Two small radio modules have to be fixed side by side to the metal floor of a racing drone, with their soldered undersides kept off the metal. One is 15 x 12 mm and weighs 1.2 g, the other is 10 x 11 mm and weighs 0.5 g. Their centres are 13.2 mm apart along the long direction, which leaves 0.7 mm between them. Landings reach 50 g, the motors shake the floor constantly, and 400 aircraft a year need one set.

The modules are so light that adhesive alone will do. At 50 g the heavier one pulls with 0.0012 x 9.81 x 50 = 0.6 N. Spread over some 160 mm² of tape that is 0.004 MPa.

I use one piece of double-sided foam tape for both, 24 x 11 mm, so there is a single part to place. It stops just inside the modules' outer ends, so no sticky edge shows there to collect grit. At 1 mm thick the foam spaces the solder joints from the floor and gives a little under vibration.

A laser cuts the outline from the tape. The corners have a 1 mm radius, since a sharp corner of tape is the first to lift.

The part in build123d (millimetres):

```python
"""Foam pad. Double-sided foam tape under the transmitter and the receiver"""

from build123d import *

PAD_W = 24
PAD_L = 11
PAD_T = 1

with BuildPart() as pad:
    with BuildSketch():
        RectangleRounded(PAD_W, PAD_L, 1)
    extrude(amount=PAD_T)

result = pad.part
```
